- Closes the front of a robot's tilting wrist: it holds the last axis's bearings in and the oil with them.
- Datum: the housing's front face, on the bearing axis.
- The bearings' outer rings, 52 mm, end 5 mm below the face in a 52 mm bore.
- The face is 59.4 mm square with 8 mm corner radii, and has four M4 threads on a 66 mm circle, on the diagonals.
- A 32 mm hub turns in the middle. It needs a standard 32 x 45 x 7 lip seal.
- A turning disc, 63 mm across, begins 9.5 mm above the face.
- Up to 0.7 kN pushes the bearings outward.
- A zero mark for the axis must be visible.
- IP67 outside, gear oil inside. 200 a year.

The cap has to press on the rings, not on the housing. Its spigot reaches the full 5 mm down, and the flange's underside stands 0.2 mm off the face, so the screws' pull goes into the bearings. That gap can't seal, so the spigot carries a 49 x 2 O-ring in a groove, squeezed 0.5 mm by the bore.

I turn it from C45, since spigot, groove and seal seat must share one axis. Then the flange is milled to the housing's square. The spigot is 51.92 mm, loose enough to enter the bearing's tight bore.

The flange's top lies 8 mm above the face, 1.5 mm short of the turning disc. The lip seal sits flush in a 45 mm seat, 7 mm deep, on a shoulder that narrows to 42 mm.

With 1.5 mm of air above, screw heads can't stand proud. They sink into 7.5 mm bores, 4 mm deep, which leaves 3.8 mm of steel under each; 0.7 kN is 175 N a screw. A notch in the rim is the zero mark.

The model, in CadQuery:

```python
"""Nose cap. Clamps the outer rings of the flange's matched bearings, which stand back to back, and holds the lip seal.
Z is the bearing axis and points out of the housing, whose front face lies at z = 62."""

import cadquery as cq

REGISTER = 0.08
TILT_HALF = 30
TILT_NOSE = 62
TILT_CAP = 70
FLANGE_SEAL = (32, 45, 7)
FLANGE_HUB = 57
NOSE_RING = 59.5
CAP_GAP = 0.2
CLEAR = {4: 4.5}
BEARINGS = {"7205 B": (25, 52, 15)}
NOSE_PCD = 66
NOSE_CORNER = 8
NOSE_WIDTH = 2 * (TILT_HALF - 8.3 + NOSE_CORNER)
CHAMFER = 0.5

spigot = BEARINGS["7205 B"][1]
joint = TILT_NOSE + CAP_GAP

cap = (
    cq.Workplane("XY", origin=(0, 0, FLANGE_HUB))
    .circle((spigot - REGISTER) / 2)
    .extrude(joint - FLANGE_HUB)
    .faces("<Z")
    .edges()
    .chamfer(CHAMFER)
)
flange = (
    cq.Workplane("XY", origin=(0, 0, joint))
    .rect(NOSE_WIDTH, NOSE_WIDTH)
    .extrude(TILT_CAP - joint)
    .edges("|Z")
    .fillet(NOSE_CORNER)
)
cap = cap.union(flange)

# The through bore and the seal's seat, with their edges broken
bore_r = 42 / 2
seal_r = FLANGE_SEAL[1] / 2
seat = TILT_CAP - FLANGE_SEAL[2]
bore = (
    cq.Workplane("XZ")
    .polyline([
        (0, FLANGE_HUB),
        (bore_r + CHAMFER, FLANGE_HUB),
        (bore_r, FLANGE_HUB + CHAMFER),
        (bore_r, seat - CHAMFER),
        (bore_r + CHAMFER, seat),
        (seal_r, seat),
        (seal_r, TILT_CAP - CHAMFER),
        (seal_r + CHAMFER, TILT_CAP),
        (0, TILT_CAP),
    ])
    .close()
    .revolve(360, (0, 0), (0, 1))
)
cap = cap.cut(bore)

# The ring groove in the spigot
groove = (
    cq.Workplane("XY", origin=(0, 0, NOSE_RING - 1.3))
    .circle((spigot + 1) / 2)
    .circle((spigot - 3) / 2)
    .extrude(2 * 1.3)
)
cap = cap.cut(groove)

# The screws, with their heads sunk in the front face
cap = (
    cap.copyWorkplane(cq.Workplane("XY", origin=(0, 0, TILT_CAP)))
    .polarArray(NOSE_PCD / 2, 45, 360, 4)
    .cboreHole(CLEAR[4], 7.5, 4)
)

# A notch in the rim of the face. A joint's two marks line up at its zero.
width, depth = 4, 3
inner, outer = TILT_HALF - width / 4, TILT_HALF + width
zero_mark = (
    cq.Workplane("XY", origin=(0, 0, TILT_CAP - depth))
    .center(0, (inner + outer) / 2)
    .slot2D(outer - inner + width, width, 90)
    .extrude(depth)
)
cap = cap.cut(zero_mark)

result = cap
```
